A snow blower's rotor is built on a steel drum, 60 mm across with a 1.5 mm wall, that turns at 1,800 rpm with a ground 20 mm shaft running through it. The shaft drives the drum at one end only; this part centres the other end, carries about 100 N across the shaft, and must let the drum slide along it, since the welded rotor's length varies. The shaft is pushed in from inside the drum, a bearing's inner ring begins 5 mm beyond the drum's end, snow and meltwater reach the place, and 100 are needed a year.

Nothing here transmits torque, so the part only has to be round, concentric and weldable. I turn it from mild steel bar, like for like with the drum.

A 56.8 mm body enters the drum's 57 mm bore by 8 mm. A 58.8 mm shoulder, 2 mm thick, then stops on the drum's end and sets the depth. It stays 0.6 mm inside the drum's outer edge, which leaves a step for the weld. Its outer face ends 3 mm short of the bearing, which is the play for the weldment's length.

The bore is 20.03 mm, a close sliding fit. It is reamed after welding, because the heat would pull a finished bore out of line. A 1 mm lead at the inner end catches the shaft as it comes through the drum. With 8.5 mm of bore left, 100 N presses with only 0.6 MPa.

Left dry, the reamed mild steel would rust fast to the shaft in the meltwater, and the drum would no longer slide. The gap of 0.015 mm a side has no room for paint, so I have the bore plugged while the rotor is painted. It is then coated with water-resistant grease before the shaft goes in, and again whenever the shaft has been out.

The model, in build123d:

```python
"""Rotor plug. The far end, which floats on the shaft."""

from build123d import *

SHAFT_D = 20
DRUM_D, DRUM_T, DRUM_X = 60, 1.5, 247
ROTOR_HUB_X = DRUM_X + 2


def outline(plane, points):
    """A closed sketch through (u, v) or (u, v, corner radius)."""
    with BuildSketch(plane) as sketch:
        Polygon(*[p[:2] for p in points], align=None)
        for u, v, radius in (p for p in points if len(p) == 3):
            fillet(sketch.vertices().sort_by_distance((u, v, 0))[0], radius)
    return sketch.sketch


def turn(profile, mode=Mode.ADD):
    """Revolves (radius, z) about the z axis."""
    revolve(outline(Plane.XZ, profile), Axis.Z, mode=mode)


ROTOR_HUB_BORE = SHAFT_D + 0.03  # reamed after welding, plugged during painting, and greased before the shaft goes in
ROTOR_PLUG_L = 10


def drum_end(length):
    """The profile of a plug whose shoulder stops on the drum's end; its outer face lies at z = 0."""
    r, plug, end = ROTOR_HUB_BORE / 2, DRUM_D / 2 - DRUM_T - 0.1, DRUM_X - ROTOR_HUB_X
    return [(r + 1, -length), (plug - 0.5, -length), (plug, 0.5 - length), (plug, end), (plug + 1, end), (plug + 1, 0),
            (r + 0.5, 0), (r, -0.5), (r, 1 - length)]


with BuildPart() as part:
    turn(drum_end(ROTOR_PLUG_L))

result = part.part
```
